Two socket blocks under a robot cart's deck need a level seat, so that plugs can be pushed in from above with up to 30 N, on 500 carts a year. The only support is the outer face of a vertical steel wall, 222 mm left of the cart's centre, with two M4 nuts 220 mm above the floor, at 125 and 240 mm forward. The wall's top edge lies 230 mm above the floor. The seat lies at 321 mm, and a frame tube runs 2.6 mm above it. The power block is centred 175 mm left and 142 forward, with M4 screws 35 mm ahead of and behind its middle and a plug underneath. The data block is centred 152.5 left and 278.5 forward, with two M4 screws 30 mm apart, 23 mm behind its middle, and three plugs underneath, the farthest 139.5 left.

Wall and seat lie at right angles, so an angle with one bend joins them: 2.28 mm steel, laser-cut, bent and zinc-plated. It is 196 mm long and hangs outside the wall on two M4 screws.

The seat reaches in to 118 mm from the centre, past the farthest plug. A 20 mm hole lets the power plug through. The data block's three plugs share one opening, 46 mm wide, that runs out through the front edge, so the cables can be laid in from the front. Four clinch nuts take the blocks' screws from above.

A window of 150 x 62 mm opens the upright and leaves a 23 mm leg at each end. The front leg is the weakest place. A 30 N push on the farthest plug acts 84 mm from it: 2.5 N m on 20 mm³, about 126 MPa. That is below this steel's lowest yield of about 140 MPa, with little to spare.

CAD program (CadQuery, mm):

```python
"""Socket bracket."""

import cadquery as cq

T_MID = 2.28
BEND_R = 2.5
CLEAR = 4.5
CLINCH = 5.4
POWER_OPENING, STOP_OPENING = (-175, 142), (-152.5, 278.5)  # centre x, y
WALL_X = 222
SOCKET_Z, SOCKET_SCREW_Z, SOCKET_BRACKET_SCREWS = 321, 220, (125, 240)


def screws_of(unit):
    (x, y), spots = unit
    return [(x + u, y + v) for u, v in spots]


POWER_SOCKET = POWER_OPENING, [(0, -35), (0, 35)]
STOP_SOCKET = STOP_OPENING, [(-15, -23), (15, -23)]

wall = cq.Workplane("YZ", origin=(-WALL_X, 0, 0))
top = cq.Workplane("XY", origin=(0, 0, SOCKET_Z))

# Folded sheet
outer_r = BEND_R + T_MID
part = (
    cq.Workplane("XZ", origin=(0, 98, 0))
    .moveTo(-WALL_X - T_MID, SOCKET_SCREW_Z - 7)
    .lineTo(-WALL_X - T_MID, SOCKET_Z - outer_r)
    .tangentArcPoint((outer_r, outer_r))
    .lineTo(-118, SOCKET_Z)
    .lineTo(-118, SOCKET_Z - T_MID)
    .lineTo(-WALL_X + BEND_R, SOCKET_Z - T_MID)
    .tangentArcPoint((-BEND_R, -BEND_R))
    .lineTo(-WALL_X, SOCKET_SCREW_Z - 7)
    .close()
    .extrude(-(294 - 98))
)

# Wall window and screw holes
window = (
    cq.Workplane("YZ", origin=(-WALL_X - T_MID / 2, 196, 268))
    .box(150, 62, 2 * T_MID)
    .edges("|X")
    .fillet(10)
)
part = (
    part.cut(window)
    .copyWorkplane(wall)
    .pushPoints([(y, SOCKET_SCREW_Z) for y in SOCKET_BRACKET_SCREWS])
    .hole(CLEAR)
)

# Socket openings and their screws
stop_x, stop_y = STOP_SOCKET[0]
notch = (
    cq.Workplane("XY", origin=(stop_x, stop_y + 5, SOCKET_Z - T_MID / 2))
    .box(46, 40, 2 * T_MID)
    .edges("|Z")
    .fillet(2)
)
part = (
    part.cut(notch)
    .copyWorkplane(top)
    .pushPoints([POWER_SOCKET[0]])
    .hole(20)
    .copyWorkplane(top)
    .pushPoints(screws_of(POWER_SOCKET) + screws_of(STOP_SOCKET))
    .hole(CLINCH)
)

result = part
```
